This is the front wall of a leak tester's cabinet, between wet stations and dry electrics. From the machine's middle and the shop floor, it closes the space between side walls at ±898.5 mm, a floor upstand ending at 300 mm and a header at 1,695 mm. Lamps and switches for 22.3 mm holes sit at x = ±272 and ±818, at heights of 985, 1,122 and 1,261. Grommets for 32 mm holes sit at the same x at 697, at x = -460, 70 and 600 at 624, and at x = 878 at 420. Around x = -530, 0 and 530, M8 screws pass 85 mm to each side at 558 and 690, into load-bearing plates behind. These are welded between six upright tubes, 20 mm wide, which are welded to the wall's back at x = ±185, ±345 and ±715. Four 4.2 mm screws pass at x = ±50 and ±150, at 532.5. It is splashed daily; 30 are made a year.

With the lifting loads taken by the plates and tubes behind, and the tubes to stiffen it, the wall only has to close the cabinet and place its fittings. A flat sheet of DC01 steel, 1.5 mm thick, is enough. It measures 1,797 × 1,395 mm and weighs about 29 kg.

It has no flanges. Floor upstand, header and sides already give edges to weld to, and a flat blank of this length is easier to keep true than a folded one.

All 36 holes are cut by laser with the outline, so their positions need no marking out. The M8 holes are 9 mm and the small screws' holes 4.5 mm, since their threads lie in other pieces. The hole at x = 878 leaves 4.5 mm to the edge, which the welded side wall supports. The sheet is stitch welded from inside and then powder coated, so that the coat also covers the welds. It does not bridge the open seam between the stitches, and splashes would get through there: after coating, and before the water tank is set against the wall and hides the seam at 300 mm, the seams must be filled with sealant from the front and wiped flush.

The part in CadQuery (millimetres):

```python
"""Panel."""

import cadquery as cq

SIDES = (-1, 1)
M8_CLEAR = 9
M4_CLEAR = 4.5
WIDTH = 1800
STATION_PITCH = 530
STATIONS = (-STATION_PITCH, 0, STATION_PITCH)
SHEET = 1.5
INNER = WIDTH / 2 - SHEET  # half the width between the sides
RECESS_Z = 1695
PANEL_Z = 300  # seam between the floor's upstand and the panel
COLUMNS = (-818, -272, 272, 818)  # a column of lamps left of each station, and the main controls
GREEN_Z, RED_Z, BUZZER_Z, GROMMET_Z = 1261, 1122, 985, 697
CONTROL_HOLE = 22.3  # IEC 60947-5-1, size 22
GROMMET_HOLE = 32
LIFT_GROMMET_X = 70
LIFT_GROMMET_Z = 624
LEDGE_GROMMET_X, LEDGE_GROMMET_Z = 878, 420
PP = 15
RIM_Z = 540
WALL_TOP = RIM_Z - PP
RIM_SCREWS = [(x, 0, PP / 2) for x in (-150, -50, 50, 150)]  # driven from the cabinet into the plastic rim of the water tank in front; near the middle, so that the rim can expand
GUIDE_MOUNT_X = 85
BUSH_BLOCK_ZS = (558, 690)  # heights of the M8 holes

GUIDE_MOUNTS = [(s * GUIDE_MOUNT_X, z) for z in BUSH_BLOCK_ZS for s in SIDES]

panel = (
    cq.Workplane("XZ")
    .moveTo(0, (PANEL_Z + RECESS_Z) / 2)
    .rect(2 * INNER, RECESS_Z - PANEL_Z)
    .extrude(-SHEET)
    .pushPoints([(x, z) for x in COLUMNS for z in (GREEN_Z, RED_Z, BUZZER_Z)])
    .circle(CONTROL_HOLE / 2)
    .cutBlind(-SHEET)
    .pushPoints([(x, GROMMET_Z) for x in COLUMNS] + [(x + LIFT_GROMMET_X, LIFT_GROMMET_Z) for x in STATIONS] + [(LEDGE_GROMMET_X, LEDGE_GROMMET_Z)])
    .circle(GROMMET_HOLE / 2)
    .cutBlind(-SHEET)
    .pushPoints([(s + x, z) for s in STATIONS for x, z in GUIDE_MOUNTS])
    .circle(M8_CLEAR / 2)
    .cutBlind(-SHEET)
    .pushPoints([(x, WALL_TOP + z) for x, _, z in RIM_SCREWS])
    .circle(M4_CLEAR / 2)
    .cutBlind(-SHEET)
)

result = panel
```
